- Hangs a lantern from a nail or from a rail up to 35 mm thick.
- Datum: the centre of the eye that it hangs in. The eye is a loop of flat wire, 3.6 mm wide and 1.5 thick, with an 8.5 mm opening.
- The lamp's cap lies below, 91 mm across, with its top 6 mm under the datum.
- The hook must swing every way. When the lamp stands on a table it falls to the side, and may then rise at most 10.8 mm above the datum.
- The owner can take it off without a tool.
- It must bear 35 N without bending open.
- Handled often, in damp rooms and porches, so no sharp ends and no rust.
- 20,000 a year.

The rail sets the bow, and the bow sets the wire. A bow that takes a 40 mm rail, with a mouth of about 47 mm, puts the wire 31 mm off the line of pull. At 35 N that is 1085 N·mm. In 4.5 mm wire it gives about 122 MPa, three fifths of what stainless steel 304 bears before it yields. Wire of 3.5 mm would reach 258 MPa and open.

The small end is curled to 5.25 mm inside radius, a little over one wire thickness, which bends without trouble. It is loose in the eye, so the hook swings and falls freely.

The curl stays open by about 7 mm. The 3.6 mm eye passes through that gap, so the hook comes off by hand. The price is that it may slip out when the lamp is set down hard.

A wire former bends it in one run. The ends are chamfered, and tumbling smooths the rest.

CAD program (OpenSCAD, mm):

```openscad
// Hook. About the middle of its small curl.

$fn = 96;

EDGE = 0.3; // broken edges
HOOK_D = 4.5;
HOOK_TIP = 5;
CURL_R = 7.5;
BOW_R = 35.5;
HOOK_RUN = [[CURL_R, -205], [BOW_R, -26], [18.5, 0], [BOW_R, 130], [23, 74], [34.5, 0]]; // radius and angle, or length
BEND_STEP = 2; // degrees per facet along a bend

// Moves [x, y, heading] along one bend or straight.
function along(p, size, angle) =
    let (h = p[2], r = sign(angle) * size)
    angle == 0
        ? [p[0] + size * cos(h), p[1] + size * sin(h), h]
        : [p[0] + r * (sin(h + angle) - sin(h)),
           p[1] - r * (cos(h + angle) - cos(h)),
           h + angle];

// Centre line of a bent wire: [radius, angle] for a bend, [length, 0] for a straight.
function wire_path(start, run, i = 0) =
    i == len(run) ? [start] :
    let (
        size = run[i][0],
        angle = run[i][1],
        steps = max(1, ceil(abs(angle) / BEND_STEP))
    )
    concat(
        [for (k = [0 : steps - 1]) k == 0 ? start : along(start, size, angle * k / steps)],
        wire_path(along(start, size, angle), run, i + 1)
    );

// Round wire along a path that starts and ends straight, with chamfered ends.
module wire(path, d, edge) {
    n = $fn;
    first = path[0];
    last = path[len(path) - 1];
    stations = concat(
        [first, along(first, edge, 0)],
        [for (k = [1 : len(path) - 2]) path[k]],
        [along(last, -edge, 0), last]
    );
    end = len(stations) - 1;

    points = [
        for (i = [0 : end])
            let (p = stations[i], r = d / 2 - (i == 0 || i == end ? edge : 0))
            for (j = [0 : n - 1])
                let (a = 360 * j / n)
                [p[0] - r * cos(a) * sin(p[2]), p[1] + r * cos(a) * cos(p[2]), r * sin(a)]
    ];
    sides = [
        for (i = [0 : end - 1], j = [0 : n - 1])
            let (k = (j + 1) % n)
            [(i + 1) * n + j, (i + 1) * n + k, i * n + k, i * n + j]
    ];
    caps = [
        [for (j = [0 : n - 1]) j],
        [for (j = [n - 1 : -1 : 0]) end * n + j]
    ];

    polyhedron(points = points, faces = concat(sides, caps), convexity = 6);
}

module hook() {
    wire(
        wire_path([-HOOK_TIP, CURL_R, 0], concat([[HOOK_TIP, 0]], HOOK_RUN)),
        HOOK_D,
        EDGE
    );
}

hook();
```
